Behind a pool robot's filter bay we need a suction room that also carries the pump. x is from the centre, y back from the wheel axle, z up from the pool floor.

The bay's rear wall is at y 142 at z 146 and leans 1° forward going down. Its slots lie within x ±83, z 36 to 173. The hull's floor is at z 21, with screws at ±99, 156 and ±93, 186. A battery, 166 wide and up to z 109, stands inside at y 159.

The pump's axis passes y 278, z 137 and rises 40° rearward. Down the axis from there: a deflector of 68 bore sits at 19, the 66 mm impeller turns from 23 to 36, and the motor's lid is at 56. Deflector and motor both take three screws at radius 42.

The controller stands on top at z 165.5, with screws at ±13, 193 and 15 mm plugs from below at ±30, 185. Suction 3 kPa; 30,000 a year.

One moulding does three jobs here, so impeller, guide ring and motor are lined up by a single part. PP with 30% glass keeps the ring round in water.

The room is a 3 mm shell, open towards the bay and the floor. Its sides flare by 11°, which takes them past the battery's foot. The open edge follows the bay's leaning wall with 0.05 of gap, and a lip closes the slots' upper ends. Only in the lowest 20 do the sides run past the wall's rounded corners, and there the gap grows to 0.7 at the floor: about 10 mm² for both sides, little beside the 3,700 mm² of the guide ring's bore.

The guide ring is 17 long with a bore of about 68.5, so the blades' tips run with 1.2 of clearance. Its mouth is rounded by 2 to keep the water on the wall. Three posts at radius 42, webbed to the ring, take the motor's screws from below and the deflector's from above.

The mould opens along the pump's axis. Holes in the feet and roof are slots drawn in that direction, long enough to let upright screws and plugs through without slides.

The model, in CadQuery:

```python
"""Pump cover."""

import math
import cadquery as cq

WALL, THIN, DRAFT, LEAST_DRAFT = 3, 2.5, 0.7, 0.55
LAP = 0.25
SMALL, LARGE = 2.9, 3.5  # thread-forming screws
PILOT = {SMALL: 2.3, LARGE: 2.8}
CLEAR = {SMALL: 3.3, LARGE: 3.9}
BOSS = {SMALL: 6.5, LARGE: 7.5}
OUTLET_Y, OUTLET_Z, PUMP_RISE = 278, 137, 40
FLOOR_Z = 18
FLOOR_TOP = FLOOR_Z + WALL
PUMP_FEET = [(99, 156), (93, 186)]
RIM_Z = 146
BAY = [(103, 1.5), (111, 116), (94, 142)]
BAY_DRAFT = 1
SLOT_TOP = 173
GRIP_Y = BAY[2][1] - THIN - LAP
LID = 3
PUMP_MOTOR_Z = -59
DUCT_D = 68
PUMP_WALL_Z, GUIDE_Z, GUIDE_MOUTH_R, PUMP_POST_R, PUMP_POSTS = -22, -39, 2, 42, (90, 210, 330)
PLENUM_HALF, PLENUM_UNDER, PLENUM_CORNER, PLENUM_FLARE, PLENUM_TOP = 62, -40, 19, 11, 162.5
BOX_Y = 193
BOX_SCREW_X = 13
POWER_D = 12
POWER_X = 30
POWER_Y = -8


def sin(angle):
    return math.sin(math.radians(angle))


def cos(angle):
    return math.cos(math.radians(angle))


def tan(angle):
    return math.tan(math.radians(angle))


def polar(radius, angle):
    return radius * cos(angle), radius * sin(angle)


PUMP = cq.Plane((0, OUTLET_Y, OUTLET_Z), (-1, 0, 0), (0, cos(PUMP_RISE), sin(PUMP_RISE)))
BAY_BACK = cq.Plane((0, GRIP_Y, RIM_Z), (1, 0, 0), (0, cos(BAY_DRAFT), -sin(BAY_DRAFT)))  # just clear of the bay's rear wall


def beyond(plane, gap=0.0):
    """All that lies on the side to which a plane points."""
    return cq.Workplane(plane).workplane(offset=gap).box(1400, 1400, 700, centered=(True, True, False))


def post(d, z0, z1, at=(0, 0), draft=DRAFT):
    """A drafted boss or bore along the pump's axis: d across at z0, narrower toward z1."""
    height = abs(z1 - z0)
    toward = PUMP.zDir if z1 > z0 else -PUMP.zDir
    return cq.Solid.makeCone(d / 2, d / 2 - height * tan(draft), height, PUMP.toWorldCoords((*at, z0)), toward)


def pilot(screw, z0, z1, at=(0, 0)):
    """A deep cored hole for a thread-forming screw, open at z0."""
    return post(PILOT[screw] + 0.1, z0, z1, at, LEAST_DRAFT)


def facing_in(z, angle=0):
    """A workplane across the pump's axis at z that looks toward the bay, with its x turned by this angle."""
    origin = PUMP.toWorldCoords((0, 0, z))
    x_dir = PUMP.toWorldCoords((*polar(1, angle), z)) - origin
    return cq.Workplane(cq.Plane(origin, x_dir, -PUMP.zDir))


def whole(half):
    """A symmetric outline from its left half."""
    return [*half, *((-x, y) for x, y in half[::-1])]


def plenum(wall):
    """The suction room behind the bay, with a wall this thick round it."""
    def section(z):
        wider = (PUMP_WALL_Z - z) * tan(PLENUM_FLARE)
        half, under = PLENUM_HALF + wider + wall, PLENUM_UNDER - (PUMP_WALL_Z - z) * tan(DRAFT) - wall
        corner = PLENUM_CORNER + wall * 0.6
        return whole([(half - corner, under), (half, under + corner), (half, 200)])

    z0, z1 = PUMP_WALL_Z + wall, -200
    room = (
        cq.Workplane(PUMP)
        .workplane(offset=z0)
        .polyline(section(z0))
        .close()
        .workplane(offset=z1 - z0)
        .polyline(section(z1))
        .close()
        .loft(ruled=True)
    )
    return room.cut(beyond("XY", PLENUM_TOP + wall))


BEHIND_BAY = cq.Workplane(BAY_BACK).workplane(offset=THIN + LAP + 0.05).plane  # the pump cover's edge lies on the bay's wall


def along_pump(x, y, z, d):
    """A slot, drawn along the pump's axis, that lets an upright screw or socket through a level wall at (x, y, z)."""
    width = d * sin(PUMP_RISE) + WALL * cos(PUMP_RISE)
    return cq.Workplane(cq.Plane((x, y, z), PUMP.xDir, PUMP.zDir)).box(d, width, 2 * (d + 4))


def plenum_slots():
    feet = [along_pump(x, y, FLOOR_TOP + WALL / 2, CLEAR[SMALL]) for x, y in PUMP_FEET]
    roof = PLENUM_TOP + WALL / 2  # the controller's floor covers these
    slots = [*feet, along_pump(BOX_SCREW_X, BOX_Y, roof, CLEAR[SMALL]), along_pump(POWER_X, BOX_Y + POWER_Y, roof, POWER_D + 7)]
    return [*slots, *(s.mirror("YZ") for s in slots)]


def guide_bore():
    """Its mouth is rounded, so that the water stays on the wall ahead of the blades' tips."""
    radius, top = DUCT_D / 2 + 0.3, PUMP_WALL_Z + WALL
    mouth = [(radius + GUIDE_MOUTH_R * (1 - sin(a)), GUIDE_Z + GUIDE_MOUTH_R * (1 - cos(a))) for a in (0, 45, 90)]
    return (
        cq.Workplane(cq.Plane(PUMP.origin, PUMP.xDir, -PUMP.yDir))
        .moveTo(*mouth[0])
        .threePointArc(mouth[1], mouth[2])
        .lineTo(radius - (top - GUIDE_Z - GUIDE_MOUTH_R) * tan(DRAFT), top)
        .lineTo(0, top)
        .lineTo(0, GUIDE_Z)
        .close()
        .revolve(360, (0, 0), (0, 1))
    )


arm_z = PUMP_MOTOR_Z + LID
cover = plenum(WALL)

lip = [(0, PLENUM_TOP), (BAY[2][1] + WALL + 1, PLENUM_TOP), (BAY[2][1] + WALL + 0.5, SLOT_TOP + 1), (BAY[2][1] - 1, SLOT_TOP + 3.5), (0, SLOT_TOP + 3.5)]
lip_sides = facing_in(-60).center(0, -50).rect(124, 300).extrude(80, taper=-DRAFT)
cover = cover.union(cq.Workplane("YZ", origin=(-70, 0, 0)).polyline(lip).close().extrude(140).intersect(lip_sides))  # it shuts the slots' upper ends

for x, y in PUMP_FEET:
    profile = [(y - 12, FLOOR_TOP), (y + 9, FLOOR_TOP), (y + 9, FLOOR_TOP + WALL), (y - 8, FLOOR_TOP + WALL)]
    plan = [(0, y - 12), (x + 6, y - 12), (x + 5, y + 9), (0, y + 9)]
    foot = (
        cq.Workplane("YZ", origin=(x - 25, 0, 0))
        .polyline(profile)
        .close()
        .extrude(31)
        .intersect(cq.Workplane("XY").polyline(plan).close().extrude(40))
    )
    cover = cover.union(foot).union(foot.mirror("YZ"))

cover = cover.cut(plenum(0)).intersect(beyond(BEHIND_BAY)).intersect(beyond("XY", FLOOR_TOP))
for slot in plenum_slots():
    cover = cover.cut(slot)
cover = cover.cut(beyond(cq.Plane((0, BAY[2][1] + 0.7, SLOT_TOP + 2.5), PUMP.xDir, PUMP.yDir), -0.8))  # land for the gate

cover = cover.union(post(DUCT_D + 2 * WALL + 0.6, PUMP_WALL_Z, GUIDE_Z))  # guide ring
cover = cover.cut(guide_bore())
for angle in PUMP_POSTS:
    at = polar(PUMP_POST_R, angle)
    inner = DUCT_D / 2 + 2.4
    web = (
        facing_in(PUMP_WALL_Z, angle)
        .center((inner + PUMP_POST_R) / 2, 0)
        .rect(PUMP_POST_R - inner, 5.2)
        .extrude(PUMP_WALL_Z - GUIDE_Z, taper=DRAFT)
    )
    cover = cover.union(post(BOSS[LARGE] + 0.8, PUMP_WALL_Z, arm_z, at))
    cover = cover.union(web)  # web to the ring
    cover = cover.cut(pilot(LARGE, arm_z, arm_z + 17, at)).cut(pilot(SMALL, PUMP_WALL_Z + WALL, arm_z + 19, at))

result = cover
```
